Behind each computer rack the cabin's rear wall has an opening, 560 mm wide and 1,650 mm high with 30 mm corner radii. Design what closes it.

The wall is 2.3 mm aluminium, and you may put fixings in it round the opening. At some openings a post stands behind the wall, 30 mm from one edge, so nothing may reach behind the wall there.

The rack is 1,900 mm high and needs air through the closed opening, both low and high. People pass on the walkway outside, so no finger may get in. One person must be able to take the part off and put it back alone. It rides along at up to 1.8 g. We need 40 a year.

A plain flat sheet does this job: 620 × 1,710 mm, laser cut from 2.28 mm 5052-H32. It laps the opening by 30 mm all round and weighs about 6 kg, so one person can handle it.

The six screw holes lie 15 mm outside the opening, midway between its edge and the post. Four are in the corners. Two more are half way up, because the long edges would otherwise span 1,680 mm and could drum.

Air passes through two rows of 15 slots, one 600 mm below the middle and one 600 mm above, so that cool air enters low and warm air leaves high. Each slot is 10 × 200 mm, too narrow for a finger. Each row opens 15 × 10 × 200 = 30,000 mm².

The part in build123d (millimetres):

```python
"""Rack cover."""

from build123d import *

SKIN = 2.28
DECK_T = 9.53
CLEAR = {3: 3.4, 4: 4.5, 5: 5.5, 6: 6.6, 8: 9, 10: 11, 12: 13.5, 16: 17.5, 20: 22, 24: 26}  # ISO 273, medium


def feet(dx, dy):
    return [(x, y) for x in (-dx, dx) for y in (-dy, dy)]


def shifted(spots, *places):
    return [(px + x, py + y) for px, py in places for x, y in spots]


COVER_LAP = 30
SLOT_W = 10
RACK_COVER = (620, 1710)
DOWN = (Align.CENTER, Align.CENTER, Align.MAX)


def over(z):
    return Plane.XY.offset(z)


def slab(outline, thickness, plane=Plane.XY, corner=0, mode=Mode.ADD):
    with BuildSketch(plane, mode=Mode.PRIVATE) as face:
        Polygon(*outline, align=None)
        if corner:
            fillet(face.vertices(), corner)
    extrude(face.sketch, thickness, dir=plane.z_dir, mode=mode)


def rectangle(x0, x1, y0, y1):
    return [(x0, y0), (x1, y0), (x1, y1), (x0, y1)]


def drill(plane, spots, diameter, depth):
    with Locations(*[plane.location * Pos(*spot) for spot in spots]):
        Cylinder(diameter / 2, depth, align=DOWN, mode=Mode.SUBTRACT)


def centred(size, *places):
    return shifted(rectangle(-size[0] / 2, size[0] / 2, -size[1] / 2, size[1] / 2), *(places or [(0, 0)]))


def cover_screws(size):
    """In the corners, and half way up a tall cover."""
    x, y = ((length - COVER_LAP) / 2 for length in size)
    return feet(x, y) + [(-x, 0), (x, 0)] * (size[1] > 1000)


def make_cover(size):
    with BuildPart() as cover:
        slab(centred(size), SKIN, corner=10)
        drill(over(SKIN), cover_screws(size), CLEAR[5], SKIN)
    return cover.part


def slots(spot, pitch, lengths):
    """A row of air slots along Y, too narrow for a finger, through a sheet that lies on z = 0."""
    with BuildSketch(mode=Mode.PRIVATE) as row:
        for k, length in enumerate(lengths):
            with Locations((spot[0] + pitch * (k - (len(lengths) - 1) / 2), spot[1])):
                Rectangle(SLOT_W, length)
    extrude(row.sketch, DECK_T, mode=Mode.SUBTRACT)


with BuildPart() as cover:
    add(make_cover(RACK_COVER))
    for y in (-600, 600):
        slots((0, y), 3 * SLOT_W, [200] * 15)

result = cover.part
```
